- A small shelf inside a drone's electronics bay. It holds the flight controller above a live 22 V power board.
- Datum: the bay's centre.
- Support: four M3 pillars, 28 mm out on the two axes, rising 12 mm above the board.
- Load: a controller of 44 x 36 mm and 55 g, stuck centrally on a foam pad.
- Four power sockets lie on the board's diagonals, from 37 to 56 mm out; a technician should see them from above.
- A 3 mm lead rises from the board at (42, -8) mm and must pass. So must two battery leads, 6.5 mm thick, which rise at (-39, 11) and (-39, -11) mm and bend outward.
- The shelf comes out through a 108 mm square hatchway.
- Some damp and motor vibration.
- Quantity: 200 a year.

A metal shelf over an open 22 V board invites a short, so this one is phenolic laminate. It insulates, stays flat and bears some damp. At 2 mm it is stiff enough for 55 g on pillars 28 mm from the centre.

The shelf is 68 mm square. That passes the hatchway easily and leaves the thin lead 8 mm from centre to edge. The battery leads set the limit: where they rise straight, 39 - 3.25 - 34 = 1.75 mm is left beside them, so the shelf should grow no wider. Corners rounded to 20 mm reach only 40 mm out along the diagonals, so nearly the whole of each socket can be seen.

The four 3.4 mm holes lie outside the controller: its ends are 22 mm from the centre and the screw heads begin at 25. It can stay stuck on while the shelf is taken off.

Holes and outline are drilled and routed from sheet in one clamping.

The model, in CadQuery:

```python
"""Controller deck."""

import cadquery as cq

CLEAR = {3: 3.4, 4: 4.5, 5: 5.5}
PLATE_T = 2
BOARD_SCREW_AT = 28
DECK = 68
DECK_R = 20

result = (
    cq.Workplane("XY")
    .rect(DECK, DECK)
    .extrude(PLATE_T)
    .edges("|Z")
    .fillet(DECK_R)
    .cut(
        cq.Workplane("XY")
        .polarArray(BOARD_SCREW_AT, 0, 360, 4)
        .circle(CLEAR[3] / 2)
        .extrude(PLATE_T)
    )
)
```
